A hydraulic cylinder that turns a training arm's shoulder needs a piece to locate its steel barrel on the flat end of an aluminium gearbox; four are needed a year. Measured from the cylinder's axis, four 16 mm tie rods pass at (±66, ±66) mm and two 10 mm dowels stand in the gearbox at (±76, 0), while the next cylinder's axis is 248 mm away. The barrel has a 110 mm bore opening to 110.6 at its mouth, its end is ground to 129.4 mm outside, and it must start 15 mm from the gearbox; it is pushed on over a piston whose free seal measures about 112 mm, and the rods must hold it against 200 kN.

The piece has to centre the barrel, take its clamping force and close the seal during assembly. I mill it from 6061-T6 in two set-ups, as a 180 mm square 25 mm thick, which leaves room beside the next cylinder.

A recess 10 mm deep and 129.46 mm wide takes the barrel's ground end and leaves the required 15 mm behind it. The 200 kN on the barrel's end ring, about 3,540 mm², gives 56 MPa, which the aluminium bears easily.

On the gearbox side a cone of 30° a side narrows from 118 mm to a 110.2 mm bore. It squeezes the 112 mm seal gradually, and the barrel's slightly wider mouth then offers no edge to cut it. The dowels set the position, so the rod holes can be an easy 16.5 mm. The dowel holes are reamed together with the gearbox.

The part in CadQuery (millimetres):

```python
"""Yaw barrel flange."""

import math
import cadquery as cq

SLIP = 0.06
FLANGE_T = 25
BARREL_SEAT = 10
BARREL_STEP = 0.3
FLANGE_LEAD_IN, FLANGE_DOWEL, FLANGE_DOWEL_IN = (30, 7), (10, 30), 14  # the cone that closes the piston's seal: degrees, length


def flange_bore(bore):
    return bore + 0.2


def barrel_flange(bore, barrel_d, cap_w, rod, rod_at):
    """Dowels put it on the rack's axis. It goes over the piston together with the barrel, cone first."""
    r, (angle, long), seat = flange_bore(bore) / 2, FLANGE_LEAD_IN, FLANGE_T - BARREL_SEAT
    seat_r = (barrel_d - 2 * BARREL_STEP + SLIP) / 2
    opening = (
        cq.Workplane("XZ")
        .polyline([
            (0, 0),
            (r + long * math.tan(math.radians(angle)), 0),
            (r, long),
            (r, seat),
            (seat_r, seat),
            (seat_r, FLANGE_T),
            (0, FLANGE_T),
        ])
        .close()
        .revolve(360, (0, 0, 0), (0, 1, 0))
    )
    return (
        cq.Workplane("XY")
        .box(cap_w, cap_w, FLANGE_T, centered=(True, True, False))
        .edges("|Z")
        .fillet(8)
        .cut(opening)
        .faces(">Z")
        .workplane(origin=(0, 0, FLANGE_T))
        .rarray(2 * rod_at, 2 * rod_at, 2, 2)
        .hole(rod + 0.5)
        .faces(">Z")
        .workplane(origin=(0, 0, FLANGE_T))
        .rarray(cap_w - 2 * FLANGE_DOWEL_IN, 1, 2, 1)
        .hole(FLANGE_DOWEL[0])
    )


result = barrel_flange(bore=110, barrel_d=130, cap_w=180, rod=16, rod_at=66)
```
